- Datum: vessel axis at bench level; x right, y back, z up, mm.
- Job: closes a fermenter's base, carries its vessel (about 60 N, shared with a plate beneath) and its front panel.
- Chassis: inner faces x ±108.5; outline (y, z) −154, 28; −77, 105; 58, 105; 74, 133; 244.5, 133. M4 screws: sides (−6, 92), (231, 121); floor (0, −134), its top at z 16.5; rear wall x ±76, z 122. Earth: a lead from the chassis to an M4 stud in the cover's right side (200, 120).
- Deck: seat ring 99.8 across on the axis; M6 post bolts x ±92; M6 switch x 55.
- Rear deck: rod grommets for 16 mm holes (32, 231), (−94, 231); M8 air outlet (−82, 104); magnetic bottle stand (50, 184).
- Step: M12 gland x −79, BNC x 79.
- Front slope (x, distance up): pane 153 × 34 and display screws 183 × 47, both about (4, 74.5); keys 15–82, 19–39; board screws x −93, 2, 93 at 15.5, 40.5.
- Wiped with ethanol; 200 yearly.

The cover has to be one unbroken skin from the chin over the panel and both decks to the back, so that liquid finds no seam across it. I fold it from a single 1.5 mm DC01 steel sheet, which holds the magnet, laser-cut and powder-coated.

It is 216.2 mm wide and drops between the chassis sides. Four tabs, 50 mm wide, bend down at its edges and take M4 clinch nuts; screws through the sides then hold it without flanges along the whole length. The right rear tab also carries the M4 earth stud, with the paint masked round it.

The space between the sides is 217 mm. A cover exactly as wide would jam, because the paint on both takes some 0.3 mm in all, so sheet and tabs are 216.2 mm overall, 0.4 mm clear on each side before painting. The slots that free the tabs' ends, eight of 2 × 5 mm, also pierce the decks at their edges and would let spills into the base: once the cover is screwed down, a bead of neutral, alkoxy-cure silicone, which doesn't corrode steel or copper, fills them and both side joints. Whoever opens the base cuts this bead and lays a new one afterwards. At the rear a 17 mm lip laps outside the chassis wall, so water running off the deck falls clear of the joint.

The deck has a 100 mm opening for the seat ring. On the slope, one 78 × 28 mm window spans all the keys, so that the foil above them can flex freely. The pane's window is 0.8 mm larger than the pane.

Outline and windows are broken 0.3 mm on both faces.

CAD program (CadQuery, mm):

```python
"""Cover."""

import cadquery as cq
from math import copysign, cos, radians, sin, sqrt, tan

SHEET, BEND_R, BENCH_GAP = 1.5, 3, 15  # BEND_R is the outside radius
EDGE_BREAK = 0.3  # chassis and cover are too large to tumble, so their blanks are brushed
BASE_W, NOSE_Y, REAR_Y, LIP_H, LIP_SCREWS = 220, -154, 244.5, 17, (76, 122)  # the cover's lip laps over the rear wall
NOSE_Z, DECK_Z, UPPER_Z, STEP_Y, STEP_ANGLE = 28, 105, 133, 58, 60
BROW_Y, CHIN_Y = NOSE_Y + DECK_Z - NOSE_Z, NOSE_Y + NOSE_Z - BENCH_GAP
UPPER_Y = STEP_Y + (UPPER_Z - DECK_Z) / tan(radians(STEP_ANGLE))
FLOOR_Z, SIDE_GAP = BENCH_GAP + SHEET, 0.4  # the gap to each chassis side leaves room for the paint
COVER_X = BASE_W / 2 - SHEET - SIDE_GAP  # half the cover's width
COVER_SCREWS = [(-6, 92), (231, 121)]
CHIN_AT = (0, CHIN_Y + 7)
BOND_AT = (200, 120)
GLAND_X, BNC_X, BNC_FLAT, OUTLET_AT, GROMMET_D = -79, 79, 4, (-82, 104), 16
PANE = (153, 34)
DISPLAY_AT = (4, 74.5)
DISPLAY_HOLES = (183, 47)
KEY_PITCH = 10
KEY_FIELD = (78, 28)
PAD_AT = (30, 29)
ARROWS_AT = (72, 29)
KEYS = [(PAD_AT[0] + (i - 1.5) * KEY_PITCH, PAD_AT[1] + j * KEY_PITCH) for j in (1, 0, -1) for i in range(4)]
KEYS += [(ARROWS_AT[0] + i * KEY_PITCH, ARROWS_AT[1] + j * KEY_PITCH) for i, j in ((-1, 0), (0, 1), (0, -1), (1, 0))]
PANEL_BOARD_S = 28
PANEL_HOLES = [(x, y) for x in (-93, 2, 93) for y in (-12.5, 12.5)]
WELL_D = 100
SWITCH_X = 55
POST_X = 92
BARS = [(32, 231), (-94, 231)]


def outline(points, plane):
    """A closed profile through (u, v) points; a third number rounds that corner."""
    path = cq.Workplane(plane).moveTo(*points[0][:2])
    for before, p, after in zip(points, points[1:], points[2:] + points[:1]):
        if len(p) == 2:
            path = path.lineTo(*p)
            continue
        corner, radius = cq.Vector(p[:2]), p[2]
        a = (cq.Vector(before[:2]) - corner).normalized()
        b = (cq.Vector(after[:2]) - corner).normalized()
        half = a.getAngle(b) / 2
        start = corner + a * (radius / tan(half))
        middle = corner + (a + b).normalized() * (radius / sin(half) - radius)
        end = corner + b * (radius / tan(half))
        path = path.lineTo(start.x, start.y).threePointArc((middle.x, middle.y), (end.x, end.y))
    return path.close()


def inset(points, wall):
    """The line that runs one wall to the left of a line of points."""
    ways = [(cq.Vector(b[:2]) - cq.Vector(a[:2])).normalized() for a, b in zip(points, points[1:])]
    line = []
    for p, a, b in zip(points, ways[:1] + ways, ways + ways[-1:]):
        q = cq.Vector(p[:2]) + cq.Vector(0, 0, 1).cross(a + b) * (wall / (1 + a.dot(b)))
        line.append((q.x, q.y, *[r - copysign(wall, a.cross(b).z) for r in p[2:]]))
    return line


def fold(points, plane, width):
    return outline(points + inset(points, SHEET)[::-1], plane).extrude(width)


def break_edges(sheet):
    """Chamfers a bent sheet's outline and windows on both faces."""
    def skin(face):
        wide = face.Area() > SHEET * sum(edge.Length() for edge in face.Edges()) / 2
        bent = face.geomType() == "CYLINDER" and any(
            edge.geomType() == "LINE" and edge.Length() > 2 * SHEET for edge in face.Edges())
        return wide or bent

    borders = [edge.hashCode() for face in sheet.faces().vals() if skin(face) for edge in face.Edges()]
    return (
        sheet.edges()
        .filter(lambda edge: borders.count(edge.hashCode()) == 1 and not edge.IsClosed())
        .chamfer(EDGE_BREAK)
    )


def holes(plane, places, d, depth=SHEET):
    """Cutters that enter against the plane's normal and overrun by 1 at both ends."""
    return cq.Workplane(plane).workplane(offset=1).pushPoints(places).circle(d / 2).extrude(-depth - 2)


def window(plane, size, centre, radius=1, depth=2 * SHEET):
    return (
        cq.Workplane(plane)
        .center(*centre)
        .workplane(offset=depth)
        .placeSketch(cq.Sketch().rect(*size).vertices().fillet(radius))
        .extrude(-2 * depth)
    )


def corners(size, centre=(0, 0)):
    return [(centre[0] + i * size[0] / 2, centre[1] + j * size[1] / 2) for i in (-1, 1) for j in (-1, 1)]


PANEL = cq.Plane(origin=(0, NOSE_Y, NOSE_Z), xDir=(1, 0, 0), normal=(0, -1, 1))
STEP = cq.Plane(origin=(0, (STEP_Y + UPPER_Y) / 2, (DECK_Z + UPPER_Z) / 2), xDir=(1, 0, 0),
                normal=(0, -sin(radians(STEP_ANGLE)), cos(radians(STEP_ANGLE))))
CHIN = cq.Plane(origin=(0, CHIN_Y - SHEET, FLOOR_Z), xDir=(1, 0, 0), normal=(0, 1, 1))
FLOOR = cq.Plane.named("XY", (0, 0, FLOOR_Z + SHEET))
DECK = cq.Plane.named("XY", (0, 0, DECK_Z))
UPPER = cq.Plane.named("XY", (0, 0, UPPER_Z))
REAR = cq.Plane.named("XZ", (0, REAR_Y, 0))
SIDE = cq.Plane.named("YZ", (COVER_X, 0, 0))
PANEL_POSTS = corners(DISPLAY_HOLES, DISPLAY_AT) + [(x, y + PANEL_BOARD_S) for x, y in PANEL_HOLES]

cover = fold(
    [(REAR_Y + SHEET, UPPER_Z - LIP_H), (REAR_Y + SHEET, UPPER_Z, BEND_R), (UPPER_Y, UPPER_Z, BEND_R), (STEP_Y, DECK_Z, BEND_R - SHEET), (BROW_Y, DECK_Z, BEND_R),
     (NOSE_Y, NOSE_Z, BEND_R), (CHIN_Y - SHEET, FLOOR_Z, BEND_R), (CHIN_Y + 14, FLOOR_Z)],
    cq.Plane.named("YZ", (-COVER_X, 0, 0)), 2 * COVER_X)

for y, z, width in ((COVER_SCREWS[0][0], DECK_Z, 50), (REAR_Y - 30, UPPER_Z, 50)):  # tabs; silicone fills the slots at their ends
    for s in (-1, 1):
        cover = cover.cut(window(cq.Plane.named("XY", (0, 0, z)), (10, width + 4), (s * COVER_X, y)))
    cover = cover.union(fold(
        [(COVER_X, z - 21), (COVER_X, z, BEND_R), (-COVER_X, z, BEND_R), (-COVER_X, z - 21)],
        cq.Plane.named("XZ", (0, y + width / 2, 0)), width))
for s in (-1, 1):
    cover = cover.cut(window(CHIN, (8, 28), (s * COVER_X, 11), 0.5, 15))

cover = (
    cover
    .cut(holes(SIDE, COVER_SCREWS, 5.4, 2 * COVER_X))
    .cut(holes(FLOOR, [CHIN_AT], 5.4))
    .cut(holes(SIDE, [BOND_AT], 4))
    .cut(holes(DECK, [(0, 0)], WELL_D))
    .cut(holes(DECK, [(POST_X, 0), (-POST_X, 0), (SWITCH_X, 0)], 6.6))
    .cut(holes(REAR, [(s * LIP_SCREWS[0], LIP_SCREWS[1]) for s in (-1, 1)], 4.5))
    .cut(holes(UPPER, BARS, GROMMET_D))
    .cut(holes(STEP, [(GLAND_X, 0)], 12.3))
    .cut(holes(UPPER, [OUTLET_AT], 8.3))
)

# BNC D-hole, 9.7 x 8.85
bnc_half = sqrt(4.85**2 - BNC_FLAT**2)
cover = cover.cut(
    cq.Workplane(STEP)
    .center(BNC_X, 0)
    .workplane(offset=1)
    .moveTo(-bnc_half, BNC_FLAT)
    .lineTo(bnc_half, BNC_FLAT)
    .threePointArc((0, -4.85), (-bnc_half, BNC_FLAT))
    .close()
    .extrude(-SHEET - 2)
)

cover = (
    cover
    .cut(holes(PANEL, PANEL_POSTS, 4.2))
    .cut(window(PANEL, KEY_FIELD, ((KEYS[0][0] + KEYS[-1][0]) / 2, PAD_AT[1]), 3))  # the foil flexes freely over the keys
    .cut(window(PANEL, (PANE[0] + 0.8, PANE[1] + 0.8), DISPLAY_AT))
)

result = break_edges(cover)
```
